- Hand knob that clamps a sliding lock to the stand of a meat mixer, and serves as the handle to slide it.
- It works from outside a 3.04 mm steel plate with a slot 6.6 mm wide. Behind the plate is the slider, 6.35 mm thick and tapped M6 through.
- Nothing may stick out behind the slider, where a tub swings past.
- One turn must free the slider.
- Close by: a screw head 6.2 mm high comes to about 18 mm from the knob's axis, and a housing to 37 mm.
- Turned by wet, greasy fingers, without tools. Salt, fat and daily washing.
- 4,000 a year, two on each machine.

Greasy fingers need lobes to push against, so the head is a five-lobed star on a 32 mm circle, with 24 mm across the bottoms of its flutes. It is 8 mm thick and stands 15 mm off the plate on a hub, which leaves room for fingertips behind it and clears the screw head.

The knob is moulded in black phenolic round a stainless M6 x 25 hexagon bolt. The bolt's head, buried in the star, can't turn in the moulding.

The stud stands out 9.2 mm. Plate and slider together are 9.4, so it fills the thread without reaching the tub's side.

The mould parts at the star's underside, the widest line. From there star and hub both taper by 2 degrees, which leaves the hub a 14 mm face to bear on both sides of the slot.

CAD program (CadQuery, mm):

```python
"""Star knob."""

import math

import cadquery as cq

BLEND, DRAFT = 1, 2  # moulded radius, degrees
M6 = 6
HEXAGON = {M6: (10, 4)}  # across flats, height of a bolt's head
STAR_D, STAR_ROOT_D, STAR_FLUTE_R, STAR_TIP_R, STAR_T, STAR_H, STAR_LOBES = 32, 24, 11, 3.5, 8, 23, 5
STAR_HUB_D, STAR_STUD_L, STAR_STUD_Z = 15, 25, 15.8


def make_bolt(size, length):
    across, height = HEXAGON[size]
    return (
        cq.Workplane("XY")
        .polygon(6, across / math.cos(math.pi / 6))
        .extrude(height)
        .union(cq.Workplane("XY").circle(size / 2).extrude(-length))
    )


star = (
    cq.Sketch()
    .circle(STAR_D / 2)
    .parray(STAR_ROOT_D / 2 + STAR_FLUTE_R, 0, 360, STAR_LOBES)
    .circle(STAR_FLUTE_R, mode="s")
    .reset()
    .vertices()
    .fillet(STAR_TIP_R)
)
head = (
    cq.Workplane("XY", origin=(0, 0, STAR_H - STAR_T))
    .placeSketch(star)
    .extrude(STAR_T, taper=DRAFT)
    .faces(">Z")
    .edges()
    .fillet(BLEND)
    .rotate((0, 0, 0), (0, 0, 1), 180)  # a lobe on +X
)

hub_h = STAR_H - STAR_T
hub_end_r = STAR_HUB_D / 2 - hub_h * math.tan(math.radians(DRAFT))
hub = (
    cq.Workplane("XZ")
    .polyline([(0, 0), (hub_end_r, 0), (STAR_HUB_D / 2, hub_h), (0, hub_h)])
    .close()
    .revolve(360, (0, 0, 0), (0, 1, 0))
)

result = head.union(hub).cut(make_bolt(M6, STAR_STUD_L).translate((0, 0, STAR_STUD_Z)))
```
